In each of an indoor robot's two drive wheels, a fixed axle carries the turning hub and the motor's stator. Measured from the tyre's middle, outward positive, a 6002 bearing sits at 18 to 27 mm, the stator with its 20 mm bore and 6 mm key at −4 to 15, and a 6004 at −38 to −26, while a 36 mm wide arm centred at −73 grips two flats 16 mm apart. The axle takes 557 N at the tyre, half the robot's weight, and 20 N m from the motor; two leads of 5.3 and 4.2 mm must pass from the arm's end to the space between stator and 6004, and 300 axles are needed a year.

Everything must slide on from one end or the other, so the diameters fall both ways from a 25 mm collar. Stator and 6002 come from outside, on 20 and 15 mm. The 6004 comes over the arm's end, which is therefore 19 mm.

C45 bar is turned and bored, milled for flats, key and leads, then ground on the bearing seats. The 12 mm bore takes both leads one over the other, 9.5 mm in all. It stops short of the key, so the metal under that stays solid, and an 18×10 slot lets the leads out.

Bending is worst where the flats begin, 55 mm from the tyre's middle: 557 N × 55 mm over about 480 mm³ gives 64 MPa. The 15 mm journal is ground 0.01 under size, so the 6002 slides on and nothing is pressed through its balls. A circlip groove behind the stator keeps it against the collar.

CAD program (CadQuery, mm):

```python
"""Hub axle. Stands still. The leads leave through its bore, and the arm grips its flats."""

import math
import cadquery as cq

LEAD_IN = 0.5  # chamfer on both shaft ends and on the outer end of the 20 mm seat
TRACK = 480
ARM_Y = 167
ARM_W = 36
TYRE_W = 52
MAGNET_L = 36
RIM_BOSS_Z = MAGNET_L / 2
INNER_BEARING, OUTER_BEARING = (20, 42, 12, 27), (15, 32, 9, 20.4)  # 6004-2RS and 6002-2RS: bore, outside, width, inner ring
AXLE_END, AXLE_STEP, AXLE_D, AXLE_FLATS, AXLE_BORE = -97, -42, 19, 16, 12
COLLAR_D, COLLAR_TOP, LEAD_SLOT_Z, LEAD_SLOT_L, LEAD_SLOT_W = 25, -4, -16, 18, 10
KEY_L = 14
KEY_Z = 6
KEY_DEPTH = 3.5
KEY_SEAT = 5.98
CIRCLIP_Z = 15.1
CIRCLIP_GROOVE = (19, 1.3)
FIT = 0.01
JOURNAL_FIT = -0.01

RIM_EDGE = -TYRE_W / 2
AXLE_TIP = RIM_BOSS_Z + OUTER_BEARING[2]
AXLE_R = AXLE_D / 2
SEAT_R = (INNER_BEARING[0] + FIT) / 2
JOURNAL_R = (OUTER_BEARING[0] + JOURNAL_FIT) / 2
HUB_AXLE = [
    (0, AXLE_END),
    (AXLE_R - LEAD_IN, AXLE_END),
    (AXLE_R, AXLE_END + LEAD_IN),
    (AXLE_R, AXLE_STEP),
    (SEAT_R, AXLE_STEP + 1),
    (SEAT_R, RIM_EDGE),
    (COLLAR_D / 2, RIM_EDGE),
    (COLLAR_D / 2, COLLAR_TOP),
    (SEAT_R, COLLAR_TOP),
    (SEAT_R, RIM_BOSS_Z - LEAD_IN),
    (SEAT_R - LEAD_IN, RIM_BOSS_Z),
    (JOURNAL_R, RIM_BOSS_Z),
    (JOURNAL_R, AXLE_TIP - LEAD_IN),
    (JOURNAL_R - LEAD_IN, AXLE_TIP),
    (0, AXLE_TIP),
]
FLATS_Z, FLATS_L = ARM_Y - TRACK / 2, ARM_W + 0.2
BORE_DEPTH = COLLAR_TOP - AXLE_END - 1

axle = cq.Workplane("XZ").polyline(HUB_AXLE).close().revolve(360, (0, 0), (0, 1))

bore = (
    cq.Workplane("XZ")
    .polyline([
        (0, AXLE_END),
        (AXLE_BORE / 2, AXLE_END),
        (AXLE_BORE / 2, AXLE_END + BORE_DEPTH),
        (0, AXLE_END + BORE_DEPTH + AXLE_BORE / 2 / math.tan(math.radians(70))),
    ])
    .close()
    .revolve(360, (0, 0), (0, 1))
)
circlip_groove = (
    cq.Workplane("XY", origin=(0, 0, CIRCLIP_Z))
    .circle(COLLAR_D / 2)
    .circle(CIRCLIP_GROOVE[0] / 2)
    .extrude(CIRCLIP_GROOVE[1])
)
flats = (
    cq.Workplane("XY", origin=(0, 0, FLATS_Z))
    .rarray(1, AXLE_FLATS + 4, 1, 2)
    .box(AXLE_D, 4, FLATS_L)
)
lead_slot = (
    cq.Workplane("XZ", origin=(0, 0, LEAD_SLOT_Z))
    .slot2D(LEAD_SLOT_L, LEAD_SLOT_W, 90)
    .extrude(-COLLAR_D)
)
key_seat = (
    cq.Workplane("XZ", origin=(0, INNER_BEARING[0] / 2 - KEY_DEPTH, KEY_Z))
    .slot2D(KEY_L, KEY_SEAT, 90)
    .extrude(-COLLAR_D)
)

result = axle.cut(bore).cut(circlip_groove).cut(flats).cut(lead_slot).cut(key_seat)
```
